Emergency stop buttons on a cart's sides must be easy to hit by hand but must not be knocked by passing loads. Each sits in a recess, and this part is the recess.

- It is welded into a 2 mm flange that lies on the cart's skin. The skin's window is 88 mm square.
- The button is a standard 22 mm panel device. Its head is 40 mm across and stands 31 mm above the sheet it is mounted in. A contact block is fitted from behind.
- The head must stay below the flange's outer face.
- Fingers must reach round the head to twist it free.
- Indoors, dusty, painted.
- Quantity: 120 a year.

Depth follows from the button. With 42 mm outside and a 2 mm floor, the recess is 40 mm deep, and the 31 mm head ends 9 mm below the rim. A passing load slides over it, yet a palm still reaches it.

The cup is 84 mm square, which leaves 2 mm all round in the skin's window. Inside it measures 80 mm, so there are 20 mm on each side of the head for fingers.

At 120 a year a drawn cup would need a press tool, so I cut a cross from 2 mm DC01 and fold up four walls with an inside radius of 2 mm. Two of the walls run on across the corners. A slit 2 mm wide stays open up each corner, with a 4 mm relief at its foot where the bends meet: too narrow for a finger, but not tight against dust. The floor has one 22.5 mm hole, the standard size for the button.

The part in CadQuery (millimetres):

```python
"""Stop cup."""

import cadquery as cq

CUP = 84
CUP_DEPTH = 42
SHEET_T = 2
CORNER_GAP = 0.5
BUTTON_HOLE = 22.5  # IEC 60947-5-1 mounting hole
ON = (True, True, False)


def folded_channel(w, length, depth, t, r):
    """A channel along y folded from sheet of thickness t, bottom on z = 0, with inside radius r."""
    outside = cq.Workplane("XY").box(w, length, depth, centered=ON).edges("|Y and <Z").fillet(r + t)
    inside = (
        cq.Workplane("XY", origin=(0, 0, t))
        .box(w - 2 * t, length, depth, centered=ON)
        .edges("|Y and <Z")
        .fillet(r)
    )
    return outside.cut(inside)


def folded_tray(w, h, depth, t):
    """A tray folded from sheet, bottom on z = 0, with inside radii of one thickness."""
    y = (h - t) / 2
    lengthwise = folded_channel(w, h - 4 * t, depth, t, t)
    crosswise = folded_channel(h, w - 4 * t, depth, t, t).rotate((0, 0, 0), (0, 0, 1), 90)
    # the long walls reach on across the corners, and leave a slit one thickness wide
    long_walls = (
        cq.Workplane("XY", origin=(0, 0, 2 * t))
        .pushPoints([(0, y), (0, -y)])
        .box(w - 2 * CORNER_GAP, t, depth - 2 * t, centered=ON)
    )
    return lengthwise.union(crosswise).union(long_walls)


result = (
    folded_tray(CUP, CUP, CUP_DEPTH, SHEET_T)
    .faces("<Z")
    .workplane(origin=(0, 0, 0))
    .hole(BUTTON_HOLE)
)
```
